To trim one channel of a pump, the end of its stretched tube is moved 6 mm either way by an M4 screw that turns in place, parallel to the tube and 4.85 mm below it. This part links the two. Eight sit in two groups of four at 8 mm pitch, between a floor 8.85 mm below the tube's axis and a window 3.65 mm above it; 8,000 are made a year.

The silicone tube is 2.3 mm outside with 0.5 mm walls. Its stretched part ends in a rubber block 4 mm long, 6 mm wide and 3.8 mm high, through which the tube runs on to the bottle, and has another such block at its far end, so it can't be threaded through a hole. It is stretched by up to 60% and pulls with up to 3.3 N. The bore must stay open, and everything is autoclaved at 121 °C.

The stretched part has a block at both ends, so the tube has to enter from the side. A slit 1.4 mm wide runs the length of the slider into a 2.5 mm hole. Pinched flat, the tube is about 1 mm thick and slips through; round again at 2.3 mm, it can't get out. Stretched by up to 60%, it thins to 2.3/√1.6 = 1.8 mm, which is still too thick for the slit's 1.4 mm. The slit has this width in the middle and flares 3.5° toward both ends for the mould's shut-off. There it is 1.9 mm wide, so it's the middle that keeps the stretched tube in.

The rubber block is drawn into a socket 4 mm deep. At 5.4 mm wide the socket grips the block's 6 mm, and at 4 mm high it leaves the 3.8 mm free, so the bore isn't squeezed shut.

The body is 12 x 7.6 x 8 mm. That leaves 0.25 mm to floor and window and 0.4 mm to the next slider, so the screw can't turn it. It is moulded in PP-GF30 for the autoclave, and the M4 thread is tapped afterwards over the full 8 mm.

CAD program (CadQuery, mm):

```python
"""Tube slider. About the tube's axis, which lies along z; +x is up, toward the window. The anchor, the tube's rubber block, is pressed into the socket from z = 0, and the M4 screw draws the slider along."""

import math

import cadquery as cq

SHUT_OFF = 3.5  # the lean of edges that a mould's parting climbs
NEEDLE_D = 2
NEEDLE_R = 11
BORE = 1.3
TUBE_D = 2.3
WRAP_R = NEEDLE_R + NEEDLE_D / 2 + TUBE_D / 2 - BORE  # height of the tube's axis above the axis of the pump's rotor; UPPER[2], the floor, and ADJUST_Z, the screw, are heights above the same axis
UPPER = (24, 81, 3, 17.5)
SLIDER_L = 8
ADJUST_Z = 7
ANCHOR_L = 4
SLIT_W = 1.4  # passes a tube that is pinched flat, and keeps a round one


def rect(x0, x1, y0, y1, r):
    return (
        cq.Sketch()
        .push([((x0 + x1) / 2, (y0 + y1) / 2)])
        .rect(x1 - x0, y1 - y0)
        .reset()
        .vertices()
        .fillet(r)
    )


def slider_slit():
    """Lets the tube in from the side, between its two anchors; it flares toward both ends of the slider."""
    waist = SLIT_W / 2
    flare = math.tan(math.radians(SHUT_OFF))
    bottom = waist + ANCHOR_L * flare
    top = waist + (SLIDER_L - ANCHOR_L) * flare
    return (
        cq.Workplane("XZ")
        .polyline([
            (-bottom, 0),
            (bottom, 0),
            (waist, ANCHOR_L),
            (top, SLIDER_L),
            (-top, SLIDER_L),
            (-waist, ANCHOR_L),
        ])
        .close()
        .extrude(5)
    )


tapped = True

slider = (
    cq.Workplane("XY")
    .placeSketch(rect(UPPER[2] + 0.25 - WRAP_R, 3.4, -3.8, 3.8, 1))
    .extrude(SLIDER_L, taper=0.5)
)
# squeezes the anchor one way only, so that the bore stays open
socket = cq.Workplane("XY").placeSketch(rect(-2, 2, -2.7, 2.7, 0.4)).extrude(ANCHOR_L, taper=0.5)
bore = cq.Workplane("XY").circle((TUBE_D + 0.2) / 2).extrude(SLIDER_L)
screw_hole = (
    cq.Workplane("XY")
    .moveTo(ADJUST_Z - WRAP_R, 0)
    .circle((4 if tapped else 3) / 2)
    .extrude(SLIDER_L)
)

result = slider.cut(socket).cut(bore).cut(slider_slit()).cut(screw_hole)
```
